- Ties a 3.0 mm fibre cable to the shell of a small optical plug. Worst pull 90 N, which the fibres must not feel.
- y from the plug's tip; heights from the cable's axis.
- Shell: a wall from y 48.6 to 55.0 with a slot 4.7 wide and 1.8 above and below the axis, entered from below. The cavity ahead of it is 10.2 wide and free from y = 38.
- A crimp ring of 5.0 bore starts at y = 59.1 and clamps the cable's yarn. It is pressed in by 0.25 at 1.4 and 3.6 behind its front.
- Two bare 0.25 fibres pass through, 0.75 apart; the jacket stays behind.
- A boot 7.4 across butts at y = 59.0.
- Around it, a sliding tab leaves 5.3 each side and 3.85 below the axis.
- 200,000 a year, up to 70 °C.

Turning and milling this shape 200,000 times a year would be dear, so I mould it in PBT with 30% glass, which stays stiff when warm.

A neck 4.5 wide drops into the slot. Ahead of the wall an 8 mm flange, 1.3 thick, takes the pull. Each side carries 45 N about 0.9 mm out, which bends its root at about 40 MPa, roughly a third of the material's strength at room temperature and about half at 70 °C. Behind the wall a head 10 mm wide stops the anchor from being pushed in and gives the boot a flat to butt against.

The 5.0 spigot has two grooves, 0.25 deep, where the ring is pressed in, so the yarn is bent and can't slide out. There the section is smallest and sees 7 MPa. Its end is chamfered to spread the yarn.

The bore widens from 1.6 to 2.0 toward the cable, which guides the fibres in and lets the core pull out. The mould parts through the axis. The head also has a blind 1.2 mm hole in its top.

CAD program (CadQuery, mm):

```python
"""SFP anchor."""

from math import copysign
import cadquery as cq

DRAFT = 0.5
PLAY = 0.1
SPIGOT_D, SPIGOT_L, GROOVE, GROOVE_Y = 5.0, 5.5, 0.25, (1.4, 3.6)
GROOVED = [(SPIGOT_D / 2 - deep, y + dy) for y in GROOVE_Y for deep, dy in [(0, -0.8), (GROOVE, -0.3), (GROOVE, 0.3), (0, 0.8)]]
SPIGOT = [*GROOVED, (SPIGOT_D / 2, SPIGOT_L - 0.6), (SPIGOT_D / 2 - 0.6, SPIGOT_L)]  # radius, and y from the ring's front
S_L = 55.0
S_NECK = (4.6, 3.6)
S_FLANGE_Y = (47.2, 48.7)
S_HEAD = (10.0, 3.7, 4.4)
S_HEAD_END = 59.0
S_RING_Y, S_BORE_D = S_HEAD_END + PLAY, (1.6, 2.0)


def block(width, y, z, r=0):
    """A block, full size at the XY plane and drafted toward z."""
    way = copysign(1, z)
    plane = cq.Plane(origin=(0, sum(y) / 2, 0), xDir=(way, 0, 0), normal=(0, 0, way))
    prism = cq.Workplane(plane).rect(width, y[1] - y[0]).extrude(abs(z), taper=DRAFT)
    if r:
        prism = prism.edges("not #Z").fillet(r)
    return prism


def turned(points):
    """An outline (radius, y), revolved about the y axis."""
    return cq.Workplane("XY").polyline(points).close().revolve(360, (0, 0, 0), (0, 1, 0))


def shifted(points, r=0, y=0):
    return [(a + r, b + y) for a, b in points]


def anchor_bore():
    """Takes the bare fibres"""
    end = S_RING_Y + SPIGOT_L
    return turned([(0, S_FLANGE_Y[0]), (S_BORE_D[0] / 2, S_FLANGE_Y[0]), (S_BORE_D[1] / 2, end), (0, end)])


anchor = turned(shifted([(0, -1), (SPIGOT_D / 2, -1), *SPIGOT, (0, SPIGOT_L)], y=S_RING_Y))
for way, head in (-1, S_HEAD[1]), (1, S_HEAD[2]):
    anchor = (
        anchor
        .union(block(S_HEAD[0], (S_L + PLAY, S_HEAD_END), way * head, r=0.5))
        .union(block(S_NECK[0] - PLAY, (S_FLANGE_Y[0] + 1, S_L + 1), way * S_NECK[1] / 2))
        .union(block(8, (S_FLANGE_Y[0], S_FLANGE_Y[1] - 0.2), way * S_NECK[1] / 2))
    )
anchor = anchor.cut(anchor_bore())
anchor = anchor.cut(
    cq.Workplane("XY", origin=(3.4, (S_L + S_HEAD_END) / 2, S_HEAD[2])).circle(0.6).extrude(-1.5)
)

result = anchor
```
